Design the cover for the left side of a tracked robot's running gear. It keeps hoses, feet and debris out of wheels and dampers. We need 60 a year.

Datum: x outward from the robot's middle plane, y forward from its centre, z up from the floor, in mm.
- The track's outer edge runs at x = 430, and the part must never touch it.
- The road wheels run on the lower track run at z = 32 and reach up to z = 202.
- Five supports end at x = 447, each with an M6 thread, at (y, z) = (−432, 344), (−310, 284), (−40, 335), (292, 278) and (425, 278).
- Room: x up to 470, y within ±719, z from 150 to 430.
- It comes off for track work, so one person should lift it.
- Surroundings: fire heat, spray, mud, and hoses dragged past.

A long cover that one person lifts off wants light sheet: 3 mm aluminium 5052-H32, laser-cut, folded and powder-coated. It weighs about 2 kg.

Its main face stands at x = 450, flat on the supports, with five 6.6 mm holes. A flat sheet 1.3 m long would flap, so two bends stiffen it. Below z = 255 the sheet leans inward by 11°. Along the top a 13 mm brim turns in toward the track and narrows the gap where debris could drop in.

The brim's edge stays 8 mm outside the track, and the lowest part of the hem about 4 mm. The hem reaches down to z = 192 at the front and rises behind that, which leaves the lower track run open for mud to fall out. Six corners are rounded by 50 to 90 mm, so hoses slide past. Cut edges are broken by 0.3 mm.

The skirt does not keep feet, hoses or debris out of the road wheels and the dampers behind them: under the hem, 160 to 189 mm stay open above the lower track run. A hem at z = 150, where the room ends, would still leave 118 mm. So its face bears a warning of crushed feet: a yellow and black triangle, 100 mm high, between the third and fourth screws from the rear. It is painted on the powder coat through stencils, since heat and dragged hoses would peel a sticker. The robot's manual must keep people 2 m away from the tracks while it drives. Hoses can't be kept that far off, since the robot tows its own: the driver must watch them when it turns or reverses, and stop before one reaches a track. Debris must be cleared from wheels and dampers after each run, with the robot switched off. The gap itself stays open. The lead engineer must choose whether to accept that or to give the cover room below z = 150.

The part in FreeCAD (millimetres):

```python
"""Left skirt, drawn in its place on the robot with x pointing right: the brief's outward x is -x here."""

import math
import FreeCAD as App
import Part
from FreeCAD import Vector

CLEAR = {3: 3.4, 4: 4.5, 5: 5.5, 6: 6.6, 8: 9, 10: 11, 12: 13.5, 16: 18, 20: 21}
SKIRT_X, SKIRT_T, SKIRT_TOP, SKIRT_CREASE, SKIRT_TUCK = 450, 3, 388, 255, 0.2
BRIM_X, BRIM_Z = 440, 397
SKIRT_FACE = [(-570, SKIRT_TOP), (-632, 374, 60), (-664, 312, 70), (-644, SKIRT_CREASE), (642, SKIRT_CREASE), (676, 322, 70), (648, 376, 50), (595, SKIRT_TOP)]
SKIRT_HEM = [(-644, SKIRT_CREASE), (-600, 212, 90), (306, 221), (490, 192), (578, 192, 60), (642, SKIRT_CREASE)]
STANDOFFS = [(-432, 344), (-310, 284), (-40, 335), (292, 278)]
FRONT_STANDOFF = (425, 278)
SKIRT_SCREWS = [*STANDOFFS, FRONT_STANDOFF]
EDGE_BREAK = 0.3  # chamfer on the outline's cut edges, dressed at the bench


def sink(shape, d, depth, *places):
    """Holes that go down from each place, inward along -x."""
    holes = [Part.makeCylinder(d / 2, depth, p - Vector(depth, 0, 0), Vector(1, 0, 0)) for p in places]
    return shape.cut(holes)


def normal_of(points):
    return sum((a.cross(b) for a, b in zip(points, points[1:] + points[:1])), Vector()).normalize()


def outline(points, radii):
    """Face of a polygon, with a radius for each corner; 0 leaves it sharp."""
    corners = []
    for before, p, after, r in zip(points[-1:] + points[:-1], points, points[1:] + points[:1], radii):
        if not r:
            corners.append((p,))
            continue
        u, v = (before - p).normalize(), (after - p).normalize()
        half = u.getAngle(v) / 2
        back = r / math.tan(half)
        middle = p + (u + v).normalize() * (r / math.sin(half) - r)
        corners.append((p + u * back, middle, p + v * back))
    edges = []
    for corner, following in zip(corners, corners[1:] + corners[:1]):
        if len(corner) == 3:
            edges.append(Part.Arc(*corner).toShape())
        edges.append(Part.LineSegment(corner[-1], following[0]).toShape())
    return Part.Face(Part.Wire(edges))


def folded(facets, t, edge=0):
    """Sheet of thickness t, bent at an inner radius of t. facets are the polygons of its outer side, anticlockwise from outside; a fourth number rounds a corner.
    Each is bent back off the first one, with which it shares an edge.
    edge is the chamfer on the cut edges; with 0 they are as the laser leaves them."""
    rings = [[Vector(*p[:3]) for p in f] for f in facets]
    sides = [list(zip(r, r[1:] + r[:1])) for r in rings]
    normals, solids, hinges = [normal_of(r) for r in rings], [], {}
    for k, facet in enumerate(facets):
        n, lines = normals[k], []
        for a, b in sides[k]:
            along = (b - a).normalize()
            inward, back = n.cross(along), 0
            hinge = next((j for j in range(len(rings)) if j != k and (b, a) in sides[j]), None)
            if hinge is not None:
                back = 2 * t * math.tan(n.getAngle(normals[hinge]) / 2)
            lines.append((a + inward * back, along, inward, hinge))
        points = [p + u * ((q - p).dot(w) / u.dot(w)) for (p, u, _, _), (q, _, w, _) in zip(lines[-1:] + lines, lines)]
        for i, line in enumerate(lines):
            if line[3] is not None:
                hinges[k, line[3]] = (points[i], points[(i + 1) % len(points)])

        plate = outline(points, [p[3] if len(p) > 3 else 0 for p in facet]).extrude(n * -t)
        if edge:
            bends = [(p, inward) for p, _, inward, hinge in lines if hinge is not None]
            rim = [
                e for e in plate.Edges
                if abs((e.Vertexes[-1].Point - e.Vertexes[0].Point).dot(n)) < t / 2
                and not any(abs((e.CenterOfMass - p).dot(inward)) < 1e-4 for p, inward in bends)
            ]
            plate = plate.makeChamfer(edge, rim)
        solids.extend(plate.Solids)

    for k in range(1, len(facets)):
        (a, b), (d, c) = hinges[0, k], hinges[k, 0]
        along = (b - a).normalize()
        start, end = max(0, (c - a).dot(along)), min((b - a).Length, (d - a).dot(along))
        rays = [normals[0], (normals[0] + normals[k]).normalize(), normals[k]]
        centre = a + along * start - rays[0] * (2 * t)
        inner, outer = [[centre + v * r for v in rays] for r in (t, 2 * t)]
        section = Part.Wire([
            Part.Arc(*inner).toShape(),
            Part.LineSegment(inner[2], outer[2]).toShape(),
            Part.Arc(*outer[::-1]).toShape(),
            Part.LineSegment(outer[0], inner[0]).toShape(),
        ])
        solids.append(Part.Face(section).extrude(along * (end - start)))
    return solids[0].multiFuse(solids[1:], 1e-4).removeSplitter()


def make_right_skirt(edge=EDGE_BREAK):
    face = [(SKIRT_X, *p) for p in SKIRT_FACE]
    hem = [(SKIRT_X - SKIRT_TUCK * (SKIRT_CREASE - p[1]), *p) for p in SKIRT_HEM]
    brim = [face[0], face[-1], (BRIM_X, face[-1][1] - 12, BRIM_Z), (BRIM_X, face[0][1] + 12, BRIM_Z)]
    skirt = folded([face, hem, brim], SKIRT_T, edge=edge)
    return sink(skirt, CLEAR[6], SKIRT_T, *[Vector(SKIRT_X, y, z) for y, z in SKIRT_SCREWS])


part = make_right_skirt()

# The warning of crushed feet is paint on the outer face: 100 high, its middle at y = 126, z = 320
result = part.mirror(Vector(0, 0, 0), Vector(1, 0, 0))
Part.show(result)
```
